Soft end stop for a Ø40 pneumatic piston, one at each end of the stroke, so 3,000 a year.

The ring sits on a flat metal face, at least Ø35 wide, round a stub of Ø26 that stands 2 mm high. The stub has a neck of Ø25, 1.2 mm long, at its foot, and the ring must hold on by that alone. At rest the piston's face stands 9 mm from the metal face. At one end of the stroke the piston has a collar of Ø21 that stands 3 mm out of this face, and the rod's head of Ø19, with a 0.5 mm chamfer at 45°, stands 1.5 mm out of the collar; the stub there has a 45° mouth, Ø21 at its rim. A rod of up to Ø22 passes through the middle.

Worst blow: 15.2 kg at 500 mm/s, with 1.04 kN of air and weight pushing on. The piston must never reach the stub. When it starts back, the air arrives outside the ring and has to get under the piston's whole face at once. Surroundings are greased metal and dry air, with a blow at every stroke.

Here the load's 1.9 J, and 2.4 J that the air and weight add during the squeeze, have to be taken within the 7 mm above the stub, and within 4 mm at the end where the piston has its collar. A plain thick ring of polyurethane, 95 Shore A, does it: Ø35 outside, about Ø26 inside and 9 high. I estimate 1.6 kN/mm, to be tested. The blow then squeezes it by 2.3 mm at 3.7 kN, and the piston's face stops 4.7 mm from the stub, its collar 1.7 mm. The Ø40 bore leaves 2.5 mm all round for the ring to bulge.

A small bead inside the foot snaps into the stub's neck, so it needs no glue or screw. The walls lean slightly, which frees the ring from a mould that parts at its flat back.

Four notches, 3 mm wide and 0.8 deep, cross the face that the piston meets. Without them the starting air would act only outside the ring's Ø34.6 face, on 316 mm², and give just 190 N at 6 bar.

The model, in build123d:

```python
"""Cushion ring."""

from build123d import *

CUSHION_ID = 26
CUSHION_D = 35
CUSHION_T = 9
CUSHION_NOTCH = (3, 0.8)
CUSHION_NECK_D, CUSHION_NECK_L = 25, 1.2  # the ring's bead snaps into this neck of its stub


def spun(points):
    """The solid that a closed (radius, z) outline sweeps about Z."""
    with BuildPart() as solid:
        with BuildSketch(Plane.XZ) as section:
            with BuildLine():
                Polyline(*[p[:2] for p in points], close=True)
            make_face()
            for x, y, r in (p for p in points if len(p) > 2):
                fillet(section.vertices().sort_by_distance((x, y, 0))[0], r)
        revolve(axis=Axis.Z)
    return solid.part


width, depth = CUSHION_NOTCH
with BuildPart() as ring:
    bead, top = CUSHION_NECK_D / 2 - 0.3, CUSHION_NECK_L - 0.1
    add(spun([(bead + 0.3, 0), (CUSHION_D / 2, 0), (CUSHION_D / 2 - 0.2, CUSHION_T), (CUSHION_ID / 2 + 0.1, CUSHION_T), (CUSHION_ID / 2 - 0.1, top), (bead, top), (bead, 0.4)]))
    for side in (Plane.XZ, Plane.YZ):  # notches let the air under the seated piston
        with BuildSketch(side):
            Polygon((-width / 2, CUSHION_T), (depth / 2 - width / 2, CUSHION_T - depth), (width / 2 - depth / 2, CUSHION_T - depth), (width / 2, CUSHION_T), align=None)
        extrude(amount=CUSHION_D, both=True, mode=Mode.SUBTRACT)

result = ring.part
```
